Reduction gears for a microscope's fine focus sit inside its left coarse knob. This part carries their inner ends and joins the knob to a tube that leads to the right knob. Positions in mm and degrees round the tube's axis, anticlockwise seen from outside.
- Tube: stainless, with a knurled end of 6 diameter, 4 long. It passes up to 1.2 N m.
- Two fixed gear pins, 2 diameter, at radius 10.4, 0° and 60°.
- Output pinion: steel journal of 3.95 diameter, turning at radius 12.6, -52.7°. It presses sideways with up to 140 N when the focus is forced.
- Knob bosses inside and a gear disc outside clamp this part with three 2.2 screws at radius 16, 115°, 180° and 255°.
- Gears turn on both sides, 4.2 apart.
- The knob's cup is 48.5 across.
- 1,000 a year.

The gears mesh well only if their centres are right, so one flat plate holds all of them. It is turned from brass bar, 39 mm across and 4 mm thick, and the bore and gear holes are reamed.

Brass lets the steel journal run straight in the plate, in a 4 mm hole without a bush. At worst it sees 140/(4 x 4) = 9 MPa. The thickness leaves 0.2 mm in all between the gears on either side.

The centre hole is 5.95 mm, so the tube's knurled end bites into it. There 1.2 N m makes 1,200/3 = 400 N over 75 mm², about 5 MPa. The tube thus centres the plate, and the rim stays 4.7 mm clear of the cup, so the moulding can't push the gears off centre.

The two pin holes are 2.02 mm, an easy fit for pins that are glued. Three 2.4 mm holes clear the screws, with 2.3 mm of metal outside them.

The part in CadQuery (millimetres):

```python
"""Gear plate."""

from math import acos, cos, pi, radians, sin
import cadquery as cq

RUN = 0.05
DOWEL = 0.02  # a pin's hole is reamed so much under if it is pressed, and over if it slips in

TUBE_D = 6
GEAR_M = 0.4
PINION_TEETH = 12
WHEEL_TEETH = 40
OUTPUT_TEETH = 51
ARBOR_D = 2
JOURNAL_D = 4
GEAR_PLATE_Z = 4.8
DISC_Z = 8.8
MESH, OUTPUT_MESH = (GEAR_M * (PINION_TEETH + count) / 2 for count in (WHEEL_TEETH, OUTPUT_TEETH))
ARBORS = [(r * cos(a), r * sin(a)) for r, a in ((MESH, pi / 3), (MESH, 0), (OUTPUT_MESH, -acos(OUTPUT_MESH / 2 / MESH)))]
DISC_SCREWS = [(16 * cos(radians(a)), 16 * sin(radians(a))) for a in (115, 180, 255)]

plate = (
    cq.Workplane("XY", origin=(0, 0, GEAR_PLATE_Z))
    .circle(39 / 2)
    .pushPoints([(0, 0)]).circle((TUBE_D - RUN) / 2)
    .pushPoints(ARBORS[:2]).circle((ARBOR_D + DOWEL) / 2)
    .pushPoints(ARBORS[2:]).circle(JOURNAL_D / 2)
    .pushPoints(DISC_SCREWS).circle(2.4 / 2)
    .extrude(DISC_Z - GEAR_PLATE_Z)
)

result = plate
```
